In a drone's camera gimbal, this arm carries everything below the pan motor. Measure x from the pan axis and z from the motor's front face, up positive.

The motor's housing is 31.5 in radius. It has an ear out to x = 48, with its top at z = −22 and its underside at −31. Three M4 × 20 screws come up through the ear at x = 40, y = −11, 0 and 11.

An upright, 33 deep in x, slides along the arm to balance the camera. Its window is 36.1 wide, from z = −37.05 to −8.95, with corner radii of 5.2. Its rear face must reach x = 209, and it must not slide off when its clamp is loosened.

The hanging load is centred near the pan axis and reaches 140 N in a fast climb. Any flex shows in the picture. Outdoors; 30 a year.

The upright's window sets the section, so the arm is a bar 36 wide and 28 high, running from x = 33 to 216. The window's corners are rounded. Rebates of 5 × 5 along the bar's edges keep it clear of them, so it bears on its flats.

Stiffness matters more than strength. With the upright fully out, 140 N × 176 mm is 24.6 N m, only about 7 MPa. On strength alone, that leaves room to save mass: two pockets, 20 wide, milled from below to leave a 4 mm top and a rib between them, would take out about 180 g at only 16 MPa, and wouldn't show from above.

But they would leave a channel open below, which is soft in twist: its torsion constant is about 5000 mm⁴, against 120 000 for the bar without pockets. The camera hangs 200 mm below the arm, so 10 N sideways on it gives 2 N m. Over the 122 mm from the first pocket's start to the upright, that would twist the arm by up to 0.1°, which shows in the picture. So the bar is left solid, 180 g heavier, and the same 2 N m twists it by less than 0.01°.

Over the motor's ear the bar becomes a tongue 13 thick, which gives the three screws 11 mm of thread. At the far end, an M3 screw in the top stops a loosened upright.

It is milled from 6061-T6, tumbled and anodised. Small chamfers at the end lead the upright on.

The part in CadQuery (millimetres):

```python
"""Pan arm. The motor's front face, the brief's z = 0, is at z = PAN_Z = 625 here."""

import cadquery as cq

PITCH = {2: 0.4, 2.5: 0.45, 3: 0.5, 4: 0.7, 5: 0.8, 6: 1}
PAN_Z = 625
HOUSING_D = 63
EAR = (48, 36)
EAR_Z = (-31, -22)
EAR_SCREWS = [(40, -11), (40, 0), (40, 11)]
PAN_ARM_W, PAN_ARM_Z, PAN_ARM_END = 36, (588, 616), 216
PAN_STOP_X = 212

TONGUE = HOUSING_D / 2 + 1.5


def make_pan_arm():
    low, high = PAN_ARM_Z
    y = PAN_ARM_W / 2
    arm = (
        cq.Workplane("XY", origin=(0, 0, low))
        .moveTo(TONGUE, -y)
        .lineTo(PAN_ARM_END - 3, -y)
        .lineTo(PAN_ARM_END, -y * 0.94)  # lead-ins for the upright
        .lineTo(PAN_ARM_END, y * 0.94)
        .lineTo(PAN_ARM_END - 3, y)
        .lineTo(TONGUE, y)
        .close()
        .extrude(high - low)
    )

    length, width = PAN_ARM_END + 10 - 56, 30 - (y - 5)
    pocket = cq.Workplane("XY").box(length, width, 5, centered=(True, True, False)).edges("|Z").fillet(6.5)
    for side in (-1, 1):
        for z in (low, high - 5):
            arm = arm.cut(pocket.translate((56 + length / 2, side * (30 - width / 2), z)))

    arm = arm.cut(
        cq.Workplane("XY", origin=(TONGUE, -y, low)).box(
            EAR[0] + 1 - TONGUE, PAN_ARM_W, PAN_Z + EAR_Z[1] - low, centered=False
        )
    )

    arm = arm.faces(">Z").workplane(origin=(0, 0, high)).pushPoints(EAR_SCREWS).hole(4)

    # the screw here keeps a loosened upright on the arm
    stop = (PAN_STOP_X, 0, high)
    arm = arm.faces(">Z").workplane(origin=stop).hole(3, 7.5)
    # A blind thread, with its tap drill run on.
    arm = arm.faces(">Z").workplane(origin=stop).hole(3 - PITCH[3], 7.5 + 2 * PITCH[3])
    return arm


result = make_pan_arm()
```
